A take-out robot's traverse beam stands on a hollow pedestal, and this part is either of its two upright flanks; 1,200 are needed a year. With x along the beam and z up from the platen, it joins a foot plate (x 242 to 594, upper face z 18) to a top plate (x 340 to 1594, underside z 342). At full travel the robot bends the pedestal with 2.5 kN m just past the foot, and less toward the tip, where the beam itself takes most of it. The 310 kg robot is lifted on two crane bars of up to 34 mm, passed through both flanks under the top plate and 400 mm apart. The hall is warm and dusty.

The moment is largest just past the foot and fades toward the tip, so the flank is 260 mm deep at x 612 and tapers to 59 mm at x 1582. I cut it by laser from 9.53 mm S235 plate, which welds readily to the foot and top. At the knee two flanks alone see 2.5 million / (2 x 9.53 x 260² / 6) = 12 MPa, so the depth serves stiffness rather than strength. The knee is an inward corner, and its radius of 30 mm avoids a notch in the lower edge; the tip's corner points outward, and its radius of 35 mm only blunts it.

Two 36 mm holes take the crane bars. Their centres lie 44 mm under the top plate, which leaves 26 mm of steel above each hole. Six M5 threads go through the plate. The outline has no left or right hand, so one program cuts both flanks.

CAD program (build123d, mm):

```python
"""Pedestal side, drawn flat: x runs along the beam, y is the height above the platen, and z goes through the plate."""

from build123d import *

PX = (1, 0, 0)
PY = (0, 1, 0)
PZ = (0, 0, 1)
CUT = Mode.SUBTRACT
UP = (Align.CENTER, Align.CENTER, Align.MIN)
PITCH = {3: 0.5, 4: 0.7, 5: 0.8, 6: 1, 8: 1.25, 10: 1.5}
PLATE = 9.53
FOOT_T, PEDESTAL_T = 18, 11  # both are faced after welding
PEDESTAL_H = 353
PEDESTAL_TOP = (340, 1594)
PEDESTAL_HEEL, PEDESTAL_KNEE, PEDESTAL_TIP = 243, ((592, FOOT_T), (612, 82)), (1582, 283)
LIFT_HOLE, LIFT_HOLES = 36, [(764, 298), (1164, 298)]
PLATE_HOLES = [(x, z) for x in (298, 384) for z in (57, 115)] + [(1168, 212), (1198, 212)]


def rounds(d, zs, places=(Location(),), mode=Mode.ADD):
    with Locations(*[place * Pos(0, 0, min(zs)) for place in places]):
        Cylinder(d / 2, abs(zs[1] - zs[0]), align=UP, mode=mode)


def outline(*corners):
    """A flat outline through corners (x, y) or (x, y, radius)."""
    with BuildSketch(mode=Mode.PRIVATE) as shape:
        Polygon(*[corner[:2] for corner in corners], align=None)
        for radius in sorted({corner[2] for corner in corners if corner[2:] and corner[2]}):
            places = [Vector(corner[:2]) for corner in corners if corner[2:] == (radius,)]
            fillet([v for v in shape.vertices() if any((Vector(v) - p).length < 1e-4 for p in places)], radius)
    return shape.sketch.face()


def prism(face, axis, span, mode=Mode.ADD):
    """Extrudes an outline in (y, z), (x, z) or (x, y) along the axis."""
    plane, way = {"x": (Plane.YZ, PX), "y": (Plane.XZ, PY), "z": (Plane.XY, PZ)}[axis]
    extrude(Pos(Vector(way) * span[0]) * (plane * face), span[1] - span[0], dir=way, mode=mode)


def tapped(places, m, depth, through=False):
    """Threads below the places; a blind one has its core drilled on by 2.5 pitches."""
    rounds(m, (-depth, 0), places, CUT)
    if not through:
        rounds(round(m - PITCH[m], 1), (-depth - 2.5 * PITCH[m], -depth), places, CUT)


top = PEDESTAL_H - PEDESTAL_T
with BuildPart() as side:
    prism(outline((PEDESTAL_HEEL, FOOT_T), PEDESTAL_KNEE[0], (*PEDESTAL_KNEE[1], 30), (*PEDESTAL_TIP, 35), (PEDESTAL_TOP[1], top), (PEDESTAL_TOP[0], top)), "z", (0, PLATE))
    rounds(LIFT_HOLE, (0, PLATE), [Pos(*hole) for hole in LIFT_HOLES], CUT)
    tapped([Pos(*hole, PLATE) for hole in PLATE_HOLES], 5, PLATE, through=True)

result = side.part
```
